Four small cranks guide the orbiting table of a laboratory shaker. Each turns in a seat on the base plate, and that seat is your part. It must hold the crank upright at 1500 rpm for 72 h at a time.

Heights count from the top of the base, on the crank's axis.

- Base: 3.04 mm thick, with a reamed 14 mm hole on the axis and M3 threads 11.4 mm to either side. The seat itself may not stand out below it.
- Crank unit, put in from above: a 696 bearing (6 x 15 x 5) with its top at 26 mm, a 10 mm sleeve, a 686 bearing (6 x 13 x 5), then a screw head 7.6 mm across and 2.2 mm high. The inner rings are clamped together.
- Load: up to 18 N down and about 5 N sideways, the latter 20.6 mm above the upper bearing's top.
- Bearing axis true to the base hole within 0.03 mm.
- Room: 16 mm round the axis.

Make it for 6,000 a year.

The side load tries to tilt the crank, so alignment of the two bearings matters most. The seat is turned from aluminium 6061-T6, with both bearing bores and their shoulder cut in one chucking.

The bearings' centres are 15 mm apart. The side load acts 23.1 mm above the upper one, so the lower one takes 5 x 23.1 / 15 = 7.7 N.

- **Upper bore, 14.99 mm and 5 mm deep.** It grips the 696, and its shoulder carries the thrust.
- **Lower bore, 13.01 mm.** The 686 slides in it, with 1 mm free beneath. Were both outer rings fixed, any error in the sleeve's length would load the balls.
- **Through bore, 8.5 mm.** The crank's screw head turns in it with 0.45 mm all round.
- **Spigot, 13.99 mm and 2.5 mm long.** It centres the seat in the base hole and ends inside the plate.
- **Body, 31 mm across.** Two screws pass through it, 22.8 mm apart. Washers of 9 mm under their heads lap the 696's outer ring by 0.6 mm and keep it down.

CAD program (OpenSCAD, mm):

```openscad
// Idler seat.

$fn = 96;

M3_CLEAR = 3.4;
IDLER_BEARING = [6, 15, 5];  // bore, outside, width
TAIL_BEARING = [6, 13, 5];
SLEEVE_H = 10;
PRESS = 0.01;
SLIP = 0.01;
SEAT_D = 31;
SEAT_H = 26;
SEAT_RELIEF = 1;
SEAT_SCREWS = 22.8;
// sets each seat in a reamed hole of the base
SPIGOT_D = 14;
SPIGOT_H = 2.5;
SPIGOT_BORE = 8.5;
TAIL_DROP = SLEEVE_H + TAIL_BEARING[2];
TAIL_BORE_H = IDLER_BEARING[2] + TAIL_DROP + SEAT_RELIEF;

SPIGOT_CHAMFER = 0.4;
LEDGE_CHAMFER = 0.2;
TOP_CHAMFER = 0.3;
eps = 0.01;

module seat_profile() {
    seat_r = SEAT_D / 2;
    spigot_r = (SPIGOT_D - SLIP) / 2;
    bore_r = SPIGOT_BORE / 2;
    tail_r = (TAIL_BEARING[1] + SLIP) / 2;
    idler_r = (IDLER_BEARING[1] - PRESS) / 2;
    tail_z = SEAT_H - TAIL_BORE_H;
    ledge_z = SEAT_H - IDLER_BEARING[2];

    polygon([
        // spigot and outside
        [bore_r, -SPIGOT_H],
        [spigot_r - SPIGOT_CHAMFER, -SPIGOT_H],
        [spigot_r, -SPIGOT_H + SPIGOT_CHAMFER],
        [spigot_r, 0],
        [seat_r, 0],
        [seat_r, SEAT_H - TOP_CHAMFER],
        [seat_r - TOP_CHAMFER, SEAT_H],
        // idler bearing
        [idler_r + TOP_CHAMFER, SEAT_H],
        [idler_r, SEAT_H - TOP_CHAMFER],
        [idler_r, ledge_z],
        // tail bearing
        [tail_r + LEDGE_CHAMFER, ledge_z],
        [tail_r, ledge_z - LEDGE_CHAMFER],
        [tail_r, tail_z],
        [bore_r, tail_z]
    ]);
}

difference() {
    rotate_extrude() seat_profile();
    for (x = [-SEAT_SCREWS / 2, SEAT_SCREWS / 2])
        translate([x, 0, -eps])
            cylinder(d = M3_CLEAR, h = SEAT_H + 2 * eps);
}
```
